- Ornament on each side of a toy robot's round head, standing out like a small horn. The pair should span a little under 40 mm.
- Datum: the head's upright axis. The wall is 0.22 mm painted steel, 13.0 mm outside radius, with a 2.0 mm hole pointing straight out from the axis.
- The inside of the head can be reached while this is fitted, and is closed afterwards.
- The brim of a cap starts 4.5 mm above the hole's centre and overhangs it.
- Children will pull and twist it. It must not come off, and it may contain no lead.
- 4,000 a year.

Children can touch this piece, so free-machining leaded brass is out. C260 has no lead and is soft enough to spread cold, which also settles the fastening. It is a small round piece, turned from bar.

A 1.9 mm spigot enters the 2.0 mm hole up to a 2.4 mm shoulder. Its end is spread inside the head to a flange 2.6 mm across and 0.3 mm thick, which overlaps the hole by 0.3 mm all round. A 1.2 mm bore runs right through. It leaves the spigot a wall of 0.35 mm, thin enough to flare with a punch, and gives the outer end its horn look.

Outside, the 2.4 mm stem flares to 3.5 mm and ends 18.9 mm from the head's axis, so the pair spans 37.8 mm. That end is 1.75 mm in radius and stays well below the brim. Its outer edge is broken by 0.15 mm. The pull that it stands is to be tested.

The part in FreeCAD (millimetres):

```python
"""Ear pin."""

from math import sqrt
import FreeCAD as App
import Part
from FreeCAD import Vector

TIN = 0.22
HEAD_R = 13
EAR_D, EAR_HEAD, EAR_OUT, EAR_BORE, EAR_SPIGOT, EAR_STAKE = 2.4, 3.5, 18.9, 1.2, 1.9, 2.6
STAKE_T = 0.3


def ear_profile(staked=True):
    """Along the radius of the head: a flared tube with a spigot that is spread inside the wall."""
    inside = sqrt((HEAD_R - TIN) ** 2 - (EAR_STAKE / 2) ** 2)
    bore, spigot, stake = EAR_BORE / 2, EAR_SPIGOT / 2, EAR_STAKE / 2
    tail = STAKE_T * (stake ** 2 - bore ** 2) / (spigot ** 2 - bore ** 2)
    end = [(bore, inside - STAKE_T), (stake, inside - STAKE_T), (stake, inside), (spigot, inside)] if staked else [(bore, inside - tail), (spigot, inside - tail)]
    return end + [(spigot, HEAD_R), (EAR_D / 2, HEAD_R), (EAR_D / 2, EAR_OUT - 1), (EAR_HEAD / 2, EAR_OUT - 0.5), (EAR_HEAD / 2, EAR_OUT - 0.15), (EAR_HEAD / 2 - 0.15, EAR_OUT), (bore + 0.4, EAR_OUT), (bore, EAR_OUT - 0.4)]


staked = True
profile = ear_profile(staked)

points = [Vector(r, 0, z) for r, z in profile]
face = Part.Face(Part.makePolygon(points + [points[0]]))

result = face.revolve(Vector(0, 0, 0), Vector(0, 0, 1), 360)
Part.show(result)
```
